The two lower window drawers of a laser head each need a front plate that closes the slot to IP65, carries the tray behind it and lets the drawer be fitted one way up only. From the slot's centre, the housing's face is 76 mm wide and 17 mm high, the slot's mouth is 60.2 x 10.2 mm with corners of 4.6 mm radius, and M3 threads for the drawer's screws lie at (±35, −5.5); the tray's end, flush with that face, has M3 threads at (±14, 0), whose screws also hold a 63 x 13.5 mm grip on the outside. Seals are O-rings of 1.5 mm cord, the drawer is pulled with up to 50 N, and the yearly need is 300 plates.

Water could enter in two places: round the slot, and along the grip's screws, which pass inside the main seal. Both are sealed from the back of the plate.

An oval groove, 2 mm wide and 1.2 mm deep, runs round the mouth on a centre line of 62.5 x 12.5 mm. It squeezes the 1.5 mm cord by a fifth. Each grip screw has an 8 mm recess of the same depth for a small O-ring, which seals against the tray's end.

The plate is 3 mm thick, so 1.8 mm remains under the grooves. It covers the whole 76 x 17 mm face. The drawer screws sit 5.5 mm below the middle and beyond the grip's ends; turned over, the plate no longer meets its threads. The grip's screws lie on the middle line, so the tray itself could be screwed on upside down: when joining the two, turn the side where the window goes in away from the drawer screws' holes.

I mill outline, grooves and holes in 6061 from the back, then face the plate to thickness.

The part in FreeCAD (millimetres):

```python
"""Lower drawer front."""

import FreeCAD as App
import Part
from FreeCAD import Vector

SIDE = 76  # width of the plate and of the housing's face
SMALL_EDGE = 0.3
GROOVE_W = 2
GROOVE_DEPTH = 1.2
CLEARANCE = {3: 3.4, 4: 4.5, 5: 5.5, 6: 6.6}
FRONT_T = 3
FRONT_CORNER = 2
FRONT_SCREW_X, LOWER_SCREW_DROP = 35, 5.5
GASKET_L, GASKET_H = 62.5, 12.5  # centre line of the O-ring round the slot
GRIP_SEAL = 4  # bore of the O-rings round the grip's screws, which pass inside the gasket
GRIP_SCREW_X = 14
WINDOW_HOUSING_T = 17


def pair(a, b):
    return [Vector(-a, b, 0), Vector(a, b, 0)]


LOWER_FRONT_HOLES = {
    "drawer screws": pair(FRONT_SCREW_X, -LOWER_SCREW_DROP),
    "grip screws": pair(GRIP_SCREW_X, 0),
}


def slab(width, depth, thick, corner, edge):
    """A plate on z = 0 with chamfered edges; its corners are round."""
    plate = Part.makeBox(width, depth, thick, Vector(-width / 2, -depth / 2, 0))
    plate = plate.makeFillet(corner, [e for e in plate.Edges if e.BoundBox.ZLength > thick / 2])
    return plate.makeChamfer(edge, [e for e in plate.Edges if e.BoundBox.ZLength < thick / 2])


def slot(length, width, depth):
    """A round-ended block on z = 0, length overall."""
    r = width / 2
    x = length / 2 - r
    outline = Part.Wire([
        Part.LineSegment(Vector(-x, -r, 0), Vector(x, -r, 0)).toShape(),
        Part.Arc(Vector(x, -r, 0), Vector(x + r, 0, 0), Vector(x, r, 0)).toShape(),
        Part.LineSegment(Vector(x, r, 0), Vector(-x, r, 0)).toShape(),
        Part.Arc(Vector(-x, r, 0), Vector(-x - r, 0, 0), Vector(-x, -r, 0)).toShape(),
    ])
    return Part.Face(outline).extrude(Vector(0, 0, depth))


height = WINDOW_HOUSING_T
holes = LOWER_FRONT_HOLES

front = slab(SIDE, height, FRONT_T, FRONT_CORNER, SMALL_EDGE)

groove = slot(GASKET_L + GROOVE_W, GASKET_H + GROOVE_W, GROOVE_DEPTH).cut(
    slot(GASKET_L - GROOVE_W, GASKET_H - GROOVE_W, GROOVE_DEPTH))
front = front.cut(groove)
for p in holes["grip screws"]:
    front = front.cut(Part.makeCylinder(GRIP_SEAL / 2 + GROOVE_W, GROOVE_DEPTH, p))

for at in holes.values():
    for p in at:
        front = front.cut(Part.makeCylinder(CLEARANCE[3] / 2, FRONT_T, p))

result = front.removeSplitter()
Part.show(result)
```
